The front cover of a service robot slides on from ahead and connects its sensors as it arrives. One piece inside the cover must hold the plug and take two fixing screws.

Datum: the chassis plate's top, at mid-width, in the plane where plug and socket meet; forward is toward the cover.

- Plug: 26 mm wide, 14 mm long, 14 mm high, from 0 to 14 mm forward and 2 to 16 mm up; put in from above.
- Socket on the plate: 26 mm wide, 18 mm high, starting 0.5 mm behind the datum.
- M4 screws from below at 28 mm either side, 3 mm forward.
- Cover: 3 mm ABS, inner face 43.9 mm forward at plate level, curved to about 365 mm radius in plan and leaning back 3°.
- Plugging force: up to 50 N either way.

The cover comes off for every battery change. 100 a year.

One face has to follow a curved, leaning cover, and only 100 are needed a year. Printed nylon gives that face without a tool.

The block stands on the chassis plate, 72 mm wide and 12 mm high, and reaches forward to the cover. There it grows into a flange 30 mm high and about 8 mm thick, glued to the ABS over some 2,200 mm². The 50 N of plugging loads that joint with only about 0.02 MPa. I glue it while the screws hold it to the plate, so cover and plug end up where the socket is.

The plug's pocket is 26.4 mm wide, with a 2 mm floor and an open top. A 32 mm gap behind it clears the socket. This leaves the pocket open at the back, so I glue the plug in: when the cover is pulled off, 50 N on the 26 × 13 mm of floor under the plug makes about 0.15 MPa. On both sides of that gap, ears run 5 mm past the datum; without them the 5 mm holes for M4 threaded inserts would have 0.5 mm of wall behind them.

The model, in FreeCAD:

```python
"""Nose block. Takes the nose's two front screws, and is bonded while they hold it.
The origin is on the floor, 507 behind the brief's datum and 77 below it; forward is -y, up is +z."""

import math
import FreeCAD as App
import Part
from FreeCAD import Vector

SIDES = (-1, 1)
WALL, DRAFT = 3, 3  # formed and printed covers
BOND = 0.1
HEM_Z, DECK_Z = 56, 295
NOSE_Y, NOSE_BOW, NOSE_CORNER_X, CORNER_R = -555, 19, 101, 90
NOSE_PLUG_Y, COVER_PLUG, NOSE_SCREWS = -507, (26, 14, 14), [(s * 28, -510) for s in SIDES]  # nose and tail plug in as they slide home
PLATE_Z = 72
PLATE_T = 5
FLOOR_Z = PLATE_Z + PLATE_T


def block(x0, x1, y0, y1, z0, z1):
    """A box between the given faces."""
    return Part.makeBox(x1 - x0, y1 - y0, z1 - z0, Vector(x0, y0, z0))


def rods(d, points, z0, z1):
    return [Part.makeCylinder(d / 2, z1 - z0, Vector(x, y, z0)) for x, y in points]


LEAN = math.tan(math.radians(DRAFT))


def base_body(inset=0):
    """The cone that the bowed front of the base cover lies on, or a layer inset from it."""
    bow_r = (NOSE_CORNER_X**2 + NOSE_BOW**2) / (2 * NOSE_BOW) + CORNER_R
    height = DECK_Z - HEM_Z - inset
    r = bow_r - inset * math.hypot(1, LEAN)
    return Part.makeCone(r, r - height * LEAN, height, Vector(0, NOSE_Y + bow_r, HEM_Z))


NOSE_PLUG = Vector(0, NOSE_PLUG_Y, FLOOR_Z)  # on the plate, where plug and socket meet; the cover lies toward -y


def plug_block(place, half, ears=0):
    """A block that is bonded in a cover, with a pocket for the cover's plug; its ears reach back on both sides of the socket."""
    wide, long, high = COVER_PLUG
    wall = block(-half, half, -60, ears, 0, 30).translated(place).cut(base_body(WALL + 8))
    floor = block(-half, half, -60, ears, 0, 12).translated(place)
    pocket = block(-wide / 2 - 0.2, wide / 2 + 0.2, -long, 1, 2, 30).translated(place)
    socket = block(-wide / 2 - 3, wide / 2 + 3, -1, 30, 0, 30).translated(place)
    body = wall.fuse(floor).removeSplitter()
    return body.cut(pocket).cut(socket).common(base_body(WALL + BOND))


lug = plug_block(NOSE_PLUG, 36, 5)
for hole in rods(5, NOSE_SCREWS, FLOOR_Z, FLOOR_Z + 10):
    lug = lug.cut(hole)

result = lug.removeSplitter()
Part.show(result)
```
